Two round pods on a robot's head hold a zoom camera and an infrared lamp. This part closes a pod's rear end and carries what is inside, so that both draw out together. 240 a year.

Datum: the pod's rear end face, on its axis.

- Pod: aluminium tube, 105 mm outside, 90 mm bore, with three M3 threads in the end face, evenly spaced on a 97.5 mm circle, one of them in line with the bracket's two screws.
- Seal: an O-ring 86 × 2, working against the bore.
- Inside: a sheet bracket 2 mm thick lies against the part, 7 mm in from the datum. It is held by two M4 × 10 screws, 12 mm to each side of the axis.
- The bracket carries up to 0.4 kg and shakes with the robot. The lamp's also brings about 4 W of heat that has to get out.
- Rain from all sides, IP54. No screw hole may lead inside past the seal.

Heat and sealing settle the material: aluminium 6061 takes the lamp's 4 W from the bracket to the outside air, and a turned groove gives the O-ring a true seat. The part is round, so it is turned from bar and powder coated, but only outside the pod. The spigot is masked, with its groove, end face and M4 threads: it has just 0.05 mm of room all round in the bore, and a powder coat is 0.06 to 0.1 mm thick.

A spigot of 89.9 mm, 7 long, centres it in the 90 mm bore. Its groove has an 86.8 mm root. That leaves the 2 mm ring 1.6 mm of room, a squeeze of a fifth.

The flange matches the pod's 105 mm and is 5 mm thick at the rim, where three 3.4 mm holes pass the screws outside the seal. Inside 88 mm the back rises in a cone to 10 mm. This leaves the screw heads a flat land and gives depth in the middle for the bracket's two M4 threads. They are blind, 9 mm deep from the spigot's face, and end about 5 mm short of the outside.

The model, in CadQuery:

```python
"""Pod cap."""

import cadquery as cq

POD_D = 105
POD_BORE = 90
PANE_D = 88
POD_CAP_PCD = 97.5
SLED_SCREW = 12
POD_SPIGOT = 7
SIDES = (1, -1)
PITCH = {2: 0.4, 3: 0.5, 4: 0.7, 5: 0.8, 6: 1, 8: 1.25, 10: 1.5}


def blind_taps(d, starts, depth):
    """Blind tapped holes: the thread, and the tap drill with its point below it."""
    core, end = round((d - PITCH[d]) * 20 + 0.01) / 20, depth + 3 * PITCH[d]
    shape = (
        cq.Workplane("XZ")
        .polyline([(0, 0), (d / 2, 0), (d / 2, depth), (core / 2, depth), (core / 2, end), (0, end + 0.3 * core)])
        .close()
        .revolve(360, (0, 0, 0), (0, 1, 0))
        .val()
    )
    return cq.Workplane("XY").pushPoints(starts).eachpoint(lambda loc: shape.moved(loc), combine=False)


SPIGOT_R = (POD_BORE - 0.1) / 2
GROOVE_R = (POD_BORE - 3.2) / 2

cap = (
    cq.Workplane("XZ")
    .polyline([
        (0, -POD_SPIGOT),
        (SPIGOT_R - 0.5, -POD_SPIGOT),
        (SPIGOT_R, -POD_SPIGOT + 0.5),
        (SPIGOT_R, -4.65),
        (GROOVE_R, -4.65),
        (GROOVE_R, -2),
        (SPIGOT_R, -2),
        (SPIGOT_R, 0),
        (POD_D / 2, 0),
        (POD_D / 2, 5 - 0.5),
        (POD_D / 2 - 0.5, 5),
        (PANE_D / 2, 5),
        (70 / 2, 10),
        (0, 10),
    ])
    .close()
    .revolve(360, (0, 0, 0), (0, 1, 0))
)
cap = cap.cut(cq.Workplane("XY").polarArray(POD_CAP_PCD / 2, 180, 360, 3).circle(3.4 / 2).extrude(5))
cap = cap.cut(blind_taps(4, [(s * SLED_SCREW, 0, -POD_SPIGOT) for s in SIDES], 9))

result = cap
```
